Design the front half of the outer skin of a hospital guide robot's tower. A frame inside takes all loads and holds the skin from behind, so it only keeps its shape and stands daily wiping.

Datum: floor and tower centre, front towards −y. It stands on a deck whose top is at z 341. Its outline continues the rear half's: 418 mm wide at y 0, sides leaning in 3° towards the front, corners of radius 56, front at y −222 crowned to radius 1,500. The top crests at z 1,254, crowned to radius 1,800 both ways. The two halves share a 1 mm seam at y 0.

Flush in the front sits a face pane, 339 × 123 with 37.5 corners, centred at z 1,104. Two camera lenses, 9 mm across and 50 apart, look out at z 988. Flush in the top, centred on the tower, sits a panel 321 × 343 with 19.5 corners. We need 150 a year.

A large, unloaded skin at 150 a year suits vacuum forming: one soft tool, and ABS sheet that is tough and wipes clean. The finished wall is 3 mm. The tool draws out towards the seam, and the 3° lean of the sides is the draft that releases it.

The top rolls into front and sides with a 42 mm radius, because sheet drawn over a tight edge there would thin most where hands knock it.

All openings are routed after forming, so their accuracy doesn't depend on the sheet. The face opening is 340 × 124 and the top one 322 × 344, which leaves 0.5 mm round each panel. The camera slot is 86 × 18 with round ends, wide enough for both lenses with room to see sideways. The front openings are cut along the tool's pull and the top one from above.

The lower edge stops 0.5 mm above the deck and the rear edge 0.5 mm short of the centre, its half of the seam.

CAD program (CadQuery, mm):

```python
"""Front cover."""

import math
import cadquery as cq

HALF_W, FACE_R, CORNER_R = 209, 1500, 56
HALF_D = 222  # depth
DRAFT = 3  # the sides lean in from the seam
WALL = 3
SEAM = 0.5
TOWER_Z = 341
HEIGHT = 1254
TOP_R, TOP_EDGE = 1800, 42
CAP_W = 322
CAP_L = 344
CAP_R = 20
VISOR_W = 340
VISOR_H = 124
VISOR_R = 38
VISOR_Z = 1104
SLOT_W, SLOT_H, SLOT_Z = 86, 18, 988
FRAME_TOP = 1190
LEAN = math.radians(DRAFT)


def corner(inset):
    """Where the side begins at the seam, where it meets the corner's arc, and where that meets the crowned face."""
    sin, cos, start, reach = math.sin(LEAN), math.cos(LEAN), HALF_W - inset / math.cos(LEAN), FACE_R - CORNER_R
    px, py = start - (CORNER_R - inset) * cos, FACE_R - HALF_D - (CORNER_R - inset) * sin
    along = py * cos - px * sin
    run = math.sqrt(along**2 - px**2 - py**2 + reach**2) - along
    grow = (FACE_R - inset) / reach
    return (start, 0), (start - run * sin, run * cos), ((px - run * sin) * grow, (py + run * cos) * grow + HALF_D - FACE_R)


def plan(inset, z0, past=20):
    """The outline of the front half from above, run on past the seam."""
    (sx, _), (bx, by), (cx, cy) = corner(inset)
    sx += past * math.tan(LEAN)
    return (
        cq.Workplane("XY")
        .workplane(offset=z0)
        .moveTo(-sx, past)
        .lineTo(-bx, -by)
        .radiusArc((-cx, -cy), inset - CORNER_R)
        .radiusArc((cx, -cy), inset - FACE_R)
        .radiusArc((bx, -by), inset - CORNER_R)
        .lineTo(sx, past)
        .close()
    )


def through_wall(z):
    """The sketch plane of a cutter through the front wall, along the pull of its forming tool."""
    return cq.Workplane("XZ", origin=(0, 0, z)).workplane(offset=HALF_D - 60)


def sky(inset):
    """All that lies above the crowned top."""
    axis_z = HEIGHT - TOP_R
    edge_z = axis_z + math.sqrt((TOP_R - inset) ** 2 - 260**2)
    return (
        cq.Workplane("YZ")
        .moveTo(-260, edge_z)
        .threePointArc((0, HEIGHT - inset), (260, edge_z))
        .lineTo(260, HEIGHT + 100)
        .lineTo(-260, HEIGHT + 100)
        .close()
        .revolve(24, (0, axis_z), (1, axis_z))
        .rotate((0, 0, axis_z), (0, 1, axis_z), -12)
    )


def tower_body(inset, z0):
    return (
        plan(inset, z0)
        .extrude(HEIGHT + 20 - z0)
        .cut(sky(inset))
        .faces(">Z")
        .edges("not >Y")
        .fillet(TOP_EDGE - inset)
    )


beyond_seam = cq.Workplane("XY").box(600, 400, 1500, centered=False).translate((-300, -400 - SEAM, -100))
visor = through_wall(VISOR_Z).rect(VISOR_W, VISOR_H).extrude(80).edges("|Y").fillet(VISOR_R)
slot = through_wall(SLOT_Z).slot2D(SLOT_W, SLOT_H).extrude(80)
cap = (
    cq.Workplane("XY")
    .workplane(offset=FRAME_TOP)
    .rect(CAP_W, CAP_L)
    .extrude(HEIGHT + 10 - FRAME_TOP)
    .edges("|Z")
    .fillet(CAP_R)
)

result = (
    tower_body(0, TOWER_Z + SEAM)
    .intersect(beyond_seam)
    .cut(tower_body(WALL, TOWER_Z - 20))
    .cut(visor)
    .cut(slot)
    .cut(cap)
)
```
